- This part carries a servo motor behind a robot's main reducer and closes the reducer's oil room.
- Datum: the motor's mounting face. The motor has a 110 mm pilot, four M8 screws on a 145 mm circle, and weighs up to 12.2 kg. It may hang sideways.
- Housing, in ductile iron: a 180 mm bore, open only toward the reducer. It ends 10 mm short of the datum at two ledges, which leave a window 176 mm round and 140 mm across its flats, with its four corners rounded to 10 mm.
- The reducer's turning end begins 21 mm behind the datum.
- A shaft with a 40 mm land passes through the centre and takes a 40 × 55 × 8 lip seal.
- Oil is filled here, and also drained when the motor hangs sideways, through M18 × 1.5 plugs.
- Motor torque: up to 22 Nm.
- Made 2,400 times a year.

The bore opens only toward the reducer, so the part goes in from that side and must be drawn against the ledges. It is a 20 mm thick disc of C45, 1 mm clear of the reducer.

The rim is 180.09 mm, a press fit that centres the motor. In front of it the disc steps down to 175.5 mm with flats 138 mm apart, to pass the window and bring its face level with the datum. Its four corners beside the flats are rounded to 10 mm, like the window's: sharp ones foul the window by 0.006 mm, while these clear it by about 0.25 mm. Beside the flats 10 mm of thickness remains. There six countersunk M6 screws, three a side, pull it onto the ledges; their heads lie flush, as there is no room for raised ones.

Rim, 110 mm pilot and 55 mm seal bore are turned in one chucking, so motor, shaft and seal share one axis. The M8 threads are blind, but the M6 screws run right through the ledges. So the disc and the oil plugs go in with anaerobic sealant and the M6 screws with thread locker, and the oil stays in. Two M18 × 1.5 threads lie opposite each other, 76 mm out: with the motor on its side, one fills at the top and one drains at the bottom. The disc is blackened.

CAD program (build123d, mm):

```python
"""Motor flange."""

import math
from typing import Callable, NamedTuple
from build123d import *

class Holes(NamedTuple):
    """Like holes in one face, whose z points out of the metal."""
    face: Plane
    at: list
    d: float
    depth: float
    kind: str = "through"  # through, tap, tap through, ream, ream through, countersunk
    seat: tuple = ()  # spot face or counterbore that ends on the face: diameter, height
    fine: float = 0  # pitch, if not coarse
    sink: float = 0  # diameter of a countersink


class Bore(NamedTuple):
    """A flat-bottomed round recess under a face, with its lead-in chamfer."""
    face: Plane
    d: float
    depth: float
    lead: float = 0


class Notch(NamedTuple):
    """A mastering notch: a 90 degree V along the x of a face."""
    face: Plane
    length: float
    depth: float = 1.5


class Pocket(NamedTuple):
    """A milled recess under a face; shape gives its sketch."""
    face: Plane
    shape: Callable
    depth: float


class Reducer(NamedTuple):
    """A cycloidal reducer. z runs from its output face toward the motor; bolt rings are circle, count, thread."""
    flange_d: float
    spigot_d: float
    carrier_d: float
    length: float
    flange_z: tuple
    case_bolts: tuple
    carrier_bolts: tuple
    motor_z: float
    web: float


class Motor(NamedTuple):
    """A servo motor. z runs from its flange face toward its resolver."""
    frame: float
    length: float
    pilot: float
    circle: float
    screw: float
    shaft: float
    shaft_length: float
    socket_z: float = 0


def polar(r, angle):
    return r * math.cos(math.radians(angle)), r * math.sin(math.radians(angle))


def ring(circle, count, start=None):
    """Points on a bolt circle; they straddle the x axis unless a start angle is given."""
    return [polar(circle / 2, (180 / count if start is None else start) + k * 360 / count) for k in range(count)]


def back(plane, z=0):
    """The plane at z along another, looking the other way."""
    return Plane(plane.offset(z).origin, plane.x_dir, -plane.z_dir)


UP = (0, 0, 1)
MIDDLE = [(0, 0)]
PITCH = {3: 0.5, 4: 0.7, 5: 0.8, 6: 1, 8: 1.25, 10: 1.5, 12: 1.75, 16: 2}
CLEAR = {3: 3.4, 4: 4.5, 5: 5.5, 6: 6.6, 8: 9, 10: 11, 12: 13.5, 16: 17.5}
DRAFT = 1.5
STOCK = 3  # on cast faces that are machined
PRESS = 0.09  # added to the diameter of a rim that is pressed in
BIG = Reducer(221, 182, 150, 80, (30, 54), (202, 16, 10), (116, 12, 12), 100, 22)
SMALL = Reducer(159, 133, 108, 66, (24, 44), (147, 16, 6), (80, 9, 10), 173, 20)
SHOULDER_MOTOR = Motor(130, 225, 110, 145, 8, 22.5, 40)
SHAFT_SEAL = (40, 55, 8)  # DIN 3760
PILOT_DEPTH = 4
OIL_PLUG_R = 76


def motor_seat(axis, g):
    """Flange face, pilot, seal bore, shaft hole and threads for a servo motor with a 130 mm square flange."""
    face, m = axis.offset(g.motor_z), SHOULDER_MOTOR
    return [Bore(face.offset(STOCK + 1), 186, STOCK + 1), Bore(face, m.pilot, PILOT_DEPTH, 0.5), Bore(face.offset(-PILOT_DEPTH), SHAFT_SEAL[1], SHAFT_SEAL[2] + 2, 1),
            Bore(face, SHAFT_SEAL[0] + 4, 23), Holes(face, ring(m.circle, 4), m.screw, *((19, "tap") if g is SMALL else (12.6, "tap")))]


def oil_holes(axis):
    return Holes(axis.offset(BIG.motor_z), ring(2 * OIL_PLUG_R, 2, 0), 18, 21, "tap through", fine=1.5)


MOTOR_FLANGE_D = 180
MOTOR_FLANGE_T = 20
MOTOR_FLANGE_LIP = (176, 10)
MOTOR_FLANGE_FLATS = 138
MOTOR_FLANGE_CORNER = 10  # beside the flats, as in the housing's window; sharp corners would foul it
MOTOR_FLANGE_SCREWS = [polar(80, side + a) for side in (90, 270) for a in (-15, 0, 15)]
MOTOR_FLANGE_CUTS = [*motor_seat(Plane.XY.offset(-BIG.motor_z), BIG)[1:], oil_holes(Plane.XY.offset(-BIG.motor_z)),
                     Holes(back(Plane.XY, -MOTOR_FLANGE_T), MOTOR_FLANGE_SCREWS, CLEAR[6], MOTOR_FLANGE_T - MOTOR_FLANGE_LIP[1], "countersunk", sink=13.5)]


def outline(corners):
    """A sketch inside corners (x, y) or (x, y, radius)."""
    with BuildSketch() as shape:
        Polygon(*[c[:2] for c in corners], align=None)
        for x, y, radius in (c for c in corners if len(c) > 2):
            fillet(shape.vertices().sort_by_distance((x, y, 0))[0], radius)
    return shape.sketch


def oblong(x0, x1, y0, y1, radius=0):
    return outline([(x, y, radius) if radius else (x, y) for x, y in ((x0, y0), (x1, y0), (x1, y1), (x0, y1))])


def panel(width, height, radius=0, x=0, y=0):
    return oblong(x - width / 2, x + width / 2, y - height / 2, y + height / 2, radius)


def upright_slots(width, centres, points):
    with BuildSketch() as shape:
        with Locations(*points):
            SlotCenterToCenter(centres, width, 90)
    return shape.sketch


def prism(shape, z0, z1, plane=Plane.XY, edge=0):
    with BuildPart() as feature:
        extrude(Plane.XY.offset(z0) * shape, z1 - z0, dir=UP)
        if edge:
            fillet(feature.edges().group_by(Axis.Z)[0] + feature.edges().group_by(Axis.Z)[-1], edge)
    return plane.location * feature.part


def drafted(shape, z0, z1, edge=0, plane=Plane.XY, draft=DRAFT):
    """A sketch drawn from z0 to z1 with draft; the far edge is rounded."""
    with BuildPart() as feature:
        extrude(shape, abs(z1 - z0), taper=draft)
        if edge:
            fillet(feature.faces().sort_by(Axis.Z)[-1].edges(), edge)
        if z1 < z0:
            mirror(about=Plane.XY, mode=Mode.REPLACE)
    return plane.offset(z0).location * feature.part


def turned(profile, plane=Plane.XY):
    """A profile of (radius, z) or (radius, z, fillet), revolved about the plane's z."""
    with BuildPart() as feature:
        revolve(Plane.XZ * outline(profile), Axis.Z)
    return plane.location * feature.part


def stepped(z, *steps, bore=0, plane=Plane.XY):
    """A round body from z through steps of (diameter, up to z)."""
    profile = [(bore / 2, z)]
    for d, top in steps:
        profile += [(d / 2, profile[-1][1]), (d / 2, top)]
    return turned([*profile, (bore / 2, steps[-1][1])], plane)


def tap_drill(h):
    return round(h.d - (h.fine or PITCH[h.d]) + 0.01, 1)


def drilled_depth(h):
    """How deep the drill's full diameter goes under a thread or a reamed hole."""
    return h.depth + (3 * (h.fine or PITCH[h.d]) if h.kind == "tap" else 1.5 if h.kind == "ream" else 0)


def flat_list(cuts):
    if isinstance(cuts, (Holes, Bore, Notch, Pocket)):
        return [cuts]
    return [c for group in (cuts.values() if isinstance(cuts, dict) else cuts) for c in flat_list(group)]


def machine(*cuts):
    """Takes pockets, notches, bores and holes out of the part that is being built."""
    for c in flat_list(cuts):
        if isinstance(c, Pocket):
            add(prism(c.shape(), -c.depth, 0, c.face), mode=Mode.SUBTRACT)
            continue
        if isinstance(c, Notch):
            add(drafted(Rot(0, 0, 90) * upright_slots(2 * c.depth + 0.2, c.length, MIDDLE), 0.1, 0.03 - c.depth, 0, c.face, 45), mode=Mode.SUBTRACT)
            continue
        r = c.d / 2
        if isinstance(c, Bore):
            mouth = [(r, -c.lead), (r + c.lead + 0.05, 0.05), (0, 0.05)] if c.lead else [(r, 0), (0, 0)]
            add(turned([(0, -c.depth), (r, -c.depth), *mouth], c.face), mode=Mode.SUBTRACT)
            continue
        bottom = [(0, -c.depth - 0.1), (r, -c.depth - 0.1)]
        if c.kind in ("tap", "ream"):
            core, deep = tap_drill(c) / 2 if c.kind == "tap" else r - 0.04, drilled_depth(c)
            bottom = [(0, -deep - 0.6 * core), (core, -deep), (core, -c.depth), (r, -c.depth)]
        mouth = [(r, 0.5), (0, 0.5)]
        if c.seat:
            mouth = [(r, 0), (c.seat[0] / 2, 0), (c.seat[0] / 2, c.seat[1]), (0, c.seat[1])]
        if c.kind == "countersunk":
            mouth = [(r, r - c.sink / 2), (c.sink / 2, 0), (0, 0)]
        hole = turned(bottom + mouth)
        add([c.face.location * Pos(x, y) * hole for x, y in c.at], mode=Mode.SUBTRACT)


lip, high = MOTOR_FLANGE_LIP
with BuildPart() as flange:
    add(stepped(-MOTOR_FLANGE_T, (MOTOR_FLANGE_D + PRESS, -high), (lip - 0.5, 0)))
    chamfer(flange.edges().filter_by(GeomType.CIRCLE).group_by(SortBy.RADIUS)[-1].sort_by(Axis.Z)[-1], 0.5)
    add([prism(panel(lip, 40, y=s * (MOTOR_FLANGE_FLATS / 2 + 20)), -high, 0) for s in (1, -1)], mode=Mode.SUBTRACT)
    fillet(flange.edges().filter_by(Axis.Z).filter_by(lambda e: abs(e.center().Y) > 1), MOTOR_FLANGE_CORNER)
    machine(MOTOR_FLANGE_CUTS)

result = flange.part
```
